- Holds the outer ring of a servo motor's front bearing against pull along the shaft, 490 N at most.
- Datum: the motor's mounting face, rearward positive.
- Housing: a well of 100 diameter with its floor at 1.7, four M4 threads on an 85 circle at 45°, and a bearing bore of 71.98.
- Bearing: its face lies at 6; only the outer ring may be touched, outside 60 diameter.
- Nothing may stand ahead of -3, where the motor's pilot ends.
- Shaft: 30 diameter, turning at up to 3000 rpm, with a circlip of 38.6 across from 4.5 to 6.
- Some users add a 30 × 47 × 7 oil seal from the front; liquid must not pass round the outside.
- 20,000 a year.

Every face that matters here is round, so the retainer is turned from 6061 tube, then drilled and countersunk.

A 98 mm disc fits the well, and a spigot of 71.94 mm enters the bearing bore. The spigot is 4.5 mm long, which leaves the disc 0.2 mm off the well's floor: the four screws therefore press on the bearing and not on the housing. Each takes about 123 N of the full pull. The screws are countersunk, since the disc ends level with the pilot.

The spigot's groove leaves 1.15 mm for a 1.5 mm O-ring, a squeeze of 23%. The end face is relieved inside 60 mm to touch the outer ring alone.

The seal's seat is 47 mm wide and 7.2 mm deep, so the seal sits flush. Its stop has a 42 mm bore, which clears the circlip by 1.7 mm all round.

The part in OpenSCAD (millimetres):

```openscad
// Bearing retainer.

$fn = 192;

FRONT_BEARING_AT = 6;
SNUG = 0.02;
SLIP = 0.04;
LEAD_IN = 0.5;
GLAND_DEEP = 1.15;
GLAND_WIDE = 2;
SPIGOT_L = 4.5;
GLAND_AT = 1.2;
PILOT_H = 3;
RETAINER_D = 98;
RETAINER_RELIEF_D = 60;
RETAINER_CIRCLE = 85;
SUNK_HEAD_D = 8.96;
SEAL_SEAT_D = 47;
SEAL_SEAT_L = 7.2;
SEAL_STOP_D = 42;
FRONT_BEARING = [30, 72, 19];
M4_HOLE = 4.5;
eps = 0.01;

// A spigot's outline [r, z] from its root outward, with the O-ring's groove and a lead-in.
function spigot(d, root, play = SLIP) =
    let (r = (d - play) / 2, groove_r = d / 2 - GLAND_DEEP)
    [
        [r, root],
        [r, root + GLAND_AT],
        [groove_r, root + GLAND_AT],
        [groove_r, root + GLAND_AT + GLAND_WIDE],
        [r, root + GLAND_AT + GLAND_WIDE],
        [r, root + SPIGOT_L - LEAD_IN],
        [r - LEAD_IN, root + SPIGOT_L]
    ];

FRONT_SEAT_D = FRONT_BEARING[1] - SNUG;
RETAINER_AT = FRONT_BEARING_AT - SPIGOT_L;
RETAINER_OUTSIDE = concat(
    [
        [RETAINER_D / 2 - LEAD_IN, -PILOT_H],
        [RETAINER_D / 2, LEAD_IN - PILOT_H],
        [RETAINER_D / 2, RETAINER_AT]
    ],
    spigot(FRONT_SEAT_D, RETAINER_AT)
);
RETAINER_RELIEF = [
    [RETAINER_RELIEF_D / 2, FRONT_BEARING_AT],
    [RETAINER_RELIEF_D / 2, FRONT_BEARING_AT - LEAD_IN],
    [SEAL_STOP_D / 2, FRONT_BEARING_AT - LEAD_IN]
];
SEAL_SEAT = [
    [SEAL_STOP_D / 2, SEAL_SEAT_L - PILOT_H],
    [SEAL_SEAT_D / 2, SEAL_SEAT_L - PILOT_H],
    [SEAL_SEAT_D / 2, 2 * LEAD_IN - PILOT_H],
    [SEAL_SEAT_D / 2 + LEAD_IN / 2, -PILOT_H]
];

// A through hole going up from z = 0, with a 90 degree countersink at its foot.
module countersunk_hole(d, head_d, depth) {
    translate([0, 0, -eps])
        cylinder(h = depth + 2 * eps, d = d);
    translate([0, 0, -eps])
        cylinder(h = (head_d - d) / 2 + eps, r1 = head_d / 2 + eps, r2 = d / 2);
}

module retainer() {
    difference() {
        rotate_extrude()
            polygon(concat(RETAINER_OUTSIDE, RETAINER_RELIEF, SEAL_SEAT));
        for (k = [0:3])
            rotate([0, 0, 45 + 90 * k])
                translate([RETAINER_CIRCLE / 2, 0, -PILOT_H])
                    countersunk_hole(M4_HOLE, SUNK_HEAD_D, PILOT_H + RETAINER_AT);
    }
}

retainer();
```
